A slide that carries magazines, 31 kg in all, is driven at 150 mm/s by an air cylinder of 157 N and must be caught at each end by a shock absorber with an M14 × 1.5 body and 14 mm of stroke, whose holder is wanted here, 160 a year. The holder stands on the slide's flat base, midway between two rails, on M6 threads 15.5 mm to each side of the middle; the absorber's axis runs along the travel, 20 mm above the base. Guide blocks pass 23.5 mm from the middle on both sides, and from 16 mm up the moving plate passes with a slot 50 mm wide; fitters must be able to set the end position.

Holding an adjustable absorber against repeated stops asks for a solid thread, so this is a small block milled from 6061, 46 × 18 × 33 mm. The absorber screws through the full 18 mm; turning it sets the end position, and a lock nut holds it.

The width is set by what passes: 46 mm leave 0.5 mm to each guide block and 2 mm to each side of the slot.

On average the absorber pushes with 157 + 31 × 0.15² / 2 / 0.014 = 182 N. Tilting the block over its lower edge, this pulls on the two screws with 182 × 20 / 9 = 404 N, or about 200 N each, which is little for M6.

The screws go down from above, with sunk heads, on either side of the thread. There, 5.2 mm of metal remain between each screw's hole and the absorber.

The part in build123d (millimetres):

```python
"""Stop block."""

from build123d import *

UP = (0, 0, 1)
DOWN = (0, 0, -1)
BACK = (0, 1, 0)


def both(half, middle=0):
    return (middle - half, middle + half)


def grid(us, vs):
    return [(u, v) for u in us for v in vs]


CLEARANCE = {3: 3.4, 4: 4.5, 5: 5.5, 6: 6.6, 8: 9, 10: 11}
CAP_HEAD = {3: 5.5, 4: 7, 5: 8.5, 6: 10, 8: 13, 10: 16}
SUNK = {m: m + 0.5 for m in CAP_HEAD}
STOP_T = 18
STOP_H = 33
STOP_SCREWS = grid(both(15.5), [0])
ABSORBER_Z = 20
ABSORBER_D = 14


def plane_at(way, level):
    return Plane.YZ.offset(level) if way[0] else Plane.XZ.offset(-level) if way[1] else Plane.XY.offset(level)


def pad(way, level, outline, length, mode=Mode.ADD):
    """Extrudes a polygon; a third number at a corner is its radius."""
    with BuildSketch(plane_at(way, level)) as sketch:
        Polygon(*[corner[:2] for corner in outline], align=None)
        for u, v, radius in [corner for corner in outline if len(corner) > 2 and corner[2]]:
            fillet(sketch.vertices().sort_by_distance((u, v, 0))[0], radius)
    extrude(sketch.sketch, amount=length, dir=way, mode=mode)


def block(xs, ys, zs, radius=0, way=UP, mode=Mode.ADD):
    """Extrudes a rectangle between limits; radius rounds the edges that run along way (UP, BACK or RIGHT)."""
    us, vs, span = (ys, zs, xs) if way[0] else (xs, zs, ys) if way[1] else (xs, ys, zs)
    pad(way, min(span), [(us[i], vs[j], radius) for i, j in ((0, 0), (1, 0), (1, 1), (0, 1))], abs(span[1] - span[0]), mode)


def boss(way, level, points, d, length, mode=Mode.ADD):
    with BuildSketch(plane_at(way, level)) as sketch:
        with Locations(*points):
            Circle(d / 2)
    extrude(sketch.sketch, amount=length, dir=way, mode=mode)


def drill(way, level, points, d, depth):
    boss(way, level, points, d, depth, Mode.SUBTRACT)


def counterbore(way, level, points, m, through, sunk=None):
    drill(way, level, points, CLEARANCE[m], through)
    drill(way, level, points, CAP_HEAD[m] + 1, sunk or SUNK[m])


with BuildPart() as part:
    block(both(23), both(STOP_T / 2), (0, STOP_H), 1)
    drill(BACK, -STOP_T / 2, [(0, ABSORBER_Z)], ABSORBER_D, STOP_T)
    counterbore(DOWN, STOP_H, STOP_SCREWS, 6, STOP_H)

result = part.part
```
